People standing in front of an overhead switch box turn this handle with a hookstick, whose hook needs a 15 mm hole; the mechanism resists with up to 7.4 N m, the effort should stay under 100 N, and a 130 N haul must bend nothing. It sits on an upright shaft with an 11 mm square, its upper face 1 mm below the box, and turns 90 degrees clockwise, seen from above, from off to on. From the shaft's axis and that upper face, a fixed padlock tab, 15 wide, stands 27 to 29.5 in front and reaches 15 down, with an 8 mm hole 9 down where a 7 mm shackle must lock the handle at off only; conduit may hang 170 to the left, 50 mm below is free, and 2,000 a year are needed.

Effort sets the long arm: its 17 mm eye lies 124 mm from the shaft, so 7.4 N m takes 60 N before friction. It ends short of the conduit. A second eye, 42 mm out on the other side, lets people pull toward "on" as well, but needs about 176 N and misses the target.

The arms lie 18 mm below the upper face, because the short one swings under the padlock tab, with 3 mm to spare. A haul therefore twists the 30 x 3 leg between hub and arm: 130 N x 107 mm / 90 mm³ = 155 MPa in shear. S235 would yield at about 136, S355 at about 205. The plate is S355MC, as plain S355 may crack at so tight a bend; it is laser cut, bent at 3 mm radius and zinc plated.

A hasp folds down 6 mm behind the tab, its 8 mm hole in line only at off. It reaches 13 mm to the right, so its corner passes the tab with 2.3 mm of air; at 17 it would touch. The hole runs into the bend, so it is drilled afterwards.

The model, in OpenSCAD:

```openscad
// Handle.

$fn = 96;

PADLOCK_D = 8;
HANDLE_W = 30;
HANDLE_U = 37;
HANDLE_DROP = 21;
HANDLE_T = 3;
HANDLE_R = 3;  // inside radius of the bends
HOOK_EYE = 17;
LONG_EYE = [-123, 15];
SHORT_EYE = [38, 18];
HASP_Y = 21;
HASP_FROM = -17;
HASP_TO = 13;
TAB_H = 16;
PADLOCK_DROP = 10;
HUB_SQUARE = 11;
HUB_GAP = 1;

drilled = true;

t = HANDLE_T;
root = HANDLE_U / 2 + HANDLE_R + 1;
neck = HANDLE_U / 2 - t - HANDLE_R - 1.5;
hasp_bottom = HUB_GAP - TAB_H;
reach = 150;  // beyond the ends of both arms
depth = 50;   // below the folded sheets
eps = 0.01;

function polar(r, angle) = r * [cos(angle), sin(angle)];

// The point where a line from a corner touches the round end about an eye.
function tangent(corner, eye, r, turn) =
    let (d = corner - eye)
    eye + polar(r, atan2(d[1], d[0]) + turn * acos(r / norm(d)));

// Rounds the outer corners to r_out and the inner ones to r_in.
module rounded(r_out, r_in) {
    offset(r = -r_in) offset(delta = r_in)
        offset(r = r_out) offset(delta = -r_out)
            children();
}

// The section of a sheet t thick, folded over the outline of its children.
module folded(t, radius) {
    difference() {
        rounded(radius + t, radius) children();
        offset(delta = -t) rounded(radius + t, radius) children();
    }
}

// An arm of the handle, from its root at x = root to its hook eye.
module arm_outline(root, eye) {
    half = HANDLE_W / 2;
    side = root > 0 ? 1 : -1;
    corners = [[root, side * half], [root, -side * half]];
    difference() {
        union() {
            polygon([
                corners[0],
                corners[1],
                tangent(corners[1], eye, half, 1),
                eye,
                tangent(corners[0], eye, half, -1)
            ]);
            translate(eye) circle(half);
        }
        translate(eye) circle(d = HOOK_EYE);
    }
}

module handle_outline() {
    square([2 * root, HANDLE_W], center = true);
    arm_outline(-root, LONG_EYE);
    arm_outline(root, SHORT_EYE);
}

module plate() {
    intersection() {
        rotate([90, 0, 0])
            linear_extrude(100, center = true)
                folded(t, HANDLE_R) {
                    union() {
                        translate([-HANDLE_U / 2, -HANDLE_DROP - depth])
                            square([HANDLE_U, HANDLE_DROP + depth]);
                        translate([-reach, -HANDLE_DROP - depth])
                            square([2 * reach, depth + t]);
                    }
                }
        translate([0, 0, -HANDLE_DROP - 1])
            linear_extrude(HANDLE_DROP + 2)
                handle_outline();
    }
}

// the hasp that a padlock ties to the tab
module hasp() {
    rotate([90, 0, 90])
        linear_extrude(2 * neck, center = true)
            intersection() {
                folded(t, HANDLE_R)
                    translate([-HASP_Y, -depth])
                        square([HASP_Y + depth, depth]);
                translate([-HASP_Y - 1, hasp_bottom])
                    square([HASP_Y + 1, 1 - hasp_bottom]);
            }
    translate([HASP_FROM, -HASP_Y, hasp_bottom])
        cube([HASP_TO - HASP_FROM, t, -t - HANDLE_R - 0.5 - hasp_bottom]);
}

difference() {
    union() {
        plate();
        hasp();
    }
    translate([0, 0, -t / 2])
        cube([HUB_SQUARE + 0.1, HUB_SQUARE + 0.1, t + 2 * eps], center = true);
    if (drilled)
        translate([0, -HASP_Y + t + 1, HUB_GAP - PADLOCK_DROP])
            rotate([90, 0, 0])
                cylinder(d = PADLOCK_D, h = t + 1 + eps);
}
```
